Around the top of the robot's thigh runs a neck with screw recesses, 11 mm across, centred 7 mm above its foot. They must disappear from view, yet a fitter must reach them with the leg in place, so the ring comes as two equal halves, one from each side.

From the neck's foot upward: the neck is 93.4 mm in diameter, the thigh below it 97 mm, and the next link turns above, its underside at 16.1 mm. Where the thigh's own two halves meet, at opposite points of the neck, an upright slot runs its full height. It is 4 mm wide, centred on the joint, and 1 mm deep.

Nothing loads the part except handling and a glancing blow. It is silver like its neighbours. We use 16,000 halves a year.

A part that only hides screws shouldn't need screws of its own. Each half ring has a barb inside both ends, and the barbs snap into the neck's slots. They stand in 0.8 mm over 1.7 mm of length, with a ramp for pushing on and a square back that holds. The slot ends 2 mm from the joint, so the back has 0.3 mm of play. A back at 2 mm would have none, and the ring has only 0.05 mm to spare round the neck: paint and the scatter of casting and moulding could keep the barbs from dropping in.

The ends must spring out by 0.8 mm. For a half ring that strains the wall by 2 x 0.8 x 1.6 / (3.14 x 47.6²), about 0.04%, which PC-ABS bears as often as service asks.

The outside is 97 mm, flush with the thigh. The height is 15 mm, which covers the recesses and leaves 1.1 mm under the turning link. It keeps that gap only while it rests on the neck's foot: in slots that are open at the top, the ring can slide up and rub on the link. So the barbs are only 10 mm high, and the thigh's designer is asked to end the slots 10.3 mm above the foot; the ring's ends can then rise 0.3 mm, and 0.8 mm stays free. The wall runs from 1.75 mm at the foot to 1.44 at the top, because both faces lean 0.6 degrees. The barbs run upright, so the mould opens along the ring's axis and needs no slides.

The barbs hold down only the ends. Their 0.3 mm of play, the 0.05 mm round the neck and the 0.16 mm by which the inner face leans would let the middle of a half tip up by 47 x 0.51 / 15, about 1.6 mm, onto the link. So a dot of double-sided foam tape, 8 mm across and 0.5 mm thick, sticks the middle to the screw behind it, whose head lies 0.4 mm from the ring. It peels off for service, and the ring goes back on a fresh dot.

CAD program (build123d, mm):

```python
"""Thigh collar."""

import math
from dataclasses import dataclass
from functools import cache
from build123d import *

X, Y, Z = Vector(1, 0, 0), Vector(0, 1, 0), Vector(0, 0, 1)
PITCH = {2.5: 0.45, 3: 0.5, 4: 0.7, 5: 0.8, 6: 1, 8: 1.25}
THIGH_COLLAR = (97, 15, 1.8)  # two half rings hide the screws in the thigh's neck: diameter, height, wall
COLLAR_BARB = (0.8, 1.7, 10)  # their ends snap into notches at the thigh's parting, which reach 2 from the joint and have yet to be closed 10.3 up: depth, length, height


@dataclass(frozen=True)
class Casting:
    """A moulded or die-cast shape: the cavity forms `skin` and leaves along the parting plane's normal, the core forms `room`.
    Its `seats` are cast under size and bored; its `faces` lie on a drive, and are milled flat; a `tongue` reaches past the parting, into the core."""
    skin: Part
    room: Part
    parting: Plane
    seats: tuple = ()
    faces: tuple = ()
    tongue: Part = None


def spot(at, way, toward=None):
    return Location(Plane(at, x_dir=toward, z_dir=way))


def cone(at, way, d, length, draft=0.0):
    """A round bar of diameter d at `at` that widens by `draft` along `way`."""
    plane = Plane(at, z_dir=way)
    if not draft:
        return Solid.make_cylinder(d / 2, length, plane)
    return Solid.make_cone(d / 2, d / 2 + length * math.tan(math.radians(draft)), length, plane)


def slab(corners, axis, start, end, draft=0.0, radius=0.0, wider=0.0):
    """A polygon carried along "x", "y" or "z" from start to end, growing by `draft`; corners are on the other two axes, in their order."""
    flat = [Vector(*c) for c in corners]
    sense = math.copysign(1, sum(a.cross(b).Z for a, b in zip(flat, flat[1:] + flat[:1])))
    normals = [(b - a).normalized().cross(Z) * sense for a, b in zip(flat, flat[1:] + flat[:1])]
    wires = []
    for level, grow in ((start, wider), (end, wider + abs(end - start) * math.tan(math.radians(draft)))):
        grown = [c + (m + n) * (grow / (1 + m.dot(n))) for c, m, n in zip(flat, normals[-1:] + normals, normals)]
        wire = Wire.make_polygon([{"x": (level, p.X, p.Y), "y": (p.X, level, p.Y), "z": (p.X, p.Y, level)}[axis] for p in grown])
        face = Face(wire)
        wires.append(face.fillet_2d(radius, face.vertices()).outer_wire() if radius else wire)
    if not draft:
        return Solid.extrude(Face(wires[0]), {"x": X, "y": Y, "z": Z}[axis] * (end - start))
    return Solid.make_loft(wires, ruled=True)


def oblong(u0, u1, v0, v1):
    return [(u0, v0), (u1, v0), (u1, v1), (u0, v1)]


def cut(*tools):
    add(list(tools), mode=Mode.SUBTRACT, clean=False)


def join(*solids):
    add(list(solids), clean=False)


def trim(tool):
    add(tool, mode=Mode.INTERSECT, clean=False)


def turn(profile):
    """Revolves a closed (radius, z) profile about Z."""
    with BuildSketch(Plane.XZ) as half:
        Polygon(*profile, align=None)
    revolve(half.sketch, Axis.Z)


def drill(holes):
    """Cuts drilled holes with their points, threads and countersinks."""
    tools = []
    for h in holes:
        r = (h.d - PITCH[h.d]) / 2 if h.tap else h.d / 2
        mouth = [(h.sink / 2, -0.2), (h.sink / 2, 0), (h.d / 2, (h.sink - h.d) / 2)] if h.sink else [(h.d / 2, -0.2)]
        thread = [(h.d / 2, h.tap), (r, h.tap)] if h.tap else []
        profile = [(0, -0.2), *mouth, *thread, (r, h.depth), (0, h.depth + 0.6 * r)]
        tools.append(spot(h.at, h.way) * Solid.revolve(Face(Wire.make_polygon([(u, 0, v) for u, v in profile])), 360, Axis.Z))
    if tools:
        cut(*tools)


def mill(steps):
    """Cuts milled steps and slots, each given as the box (x0, x1, y0, y1, z0, z1) that the cutter clears and the axis that it runs along."""
    if steps:
        cut(*(slab(oblong(*box[:4]), "z", *box[4:6]) for box in steps))


@cache
def thigh_collar_casting():
    """Half a ring, with a barb inside each end; a dot of foam tape holds its middle down."""
    (d, high, wall), (barb, long, tall) = THIGH_COLLAR, COLLAR_BARB
    r, lean = d / 2 - wall, high * math.tan(math.radians(0.6))
    with BuildPart() as skin:
        turn([(r + 0.05, 0), (d / 2, 0), (d / 2 - lean, high), (r + 0.05 + lean, high)])
        join(*(slab([(way * x, y) for x, y in ((r + 1, -1), (r + 0.3, -1), (r - barb, long - 0.7), (r - barb, long), (r + 1, long))], "z", 0, tall, -0.6) for way in (1, -1)))
        trim(slab(oblong(-60, 60, 0.1, 60), "z", -1, high + 1, -0.6))
    return Casting(skin.part, None, Plane.XY)


casting = thigh_collar_casting()
holes = ()
steps = ()

with BuildPart() as piece:
    join(casting.skin)
    if casting.room:
        cut(casting.room)
    for bore in casting.seats:
        cut(cone(bore.at, bore.way, bore.d, bore.depth))
    mill(steps)
    drill(holes)

result = piece.part
```
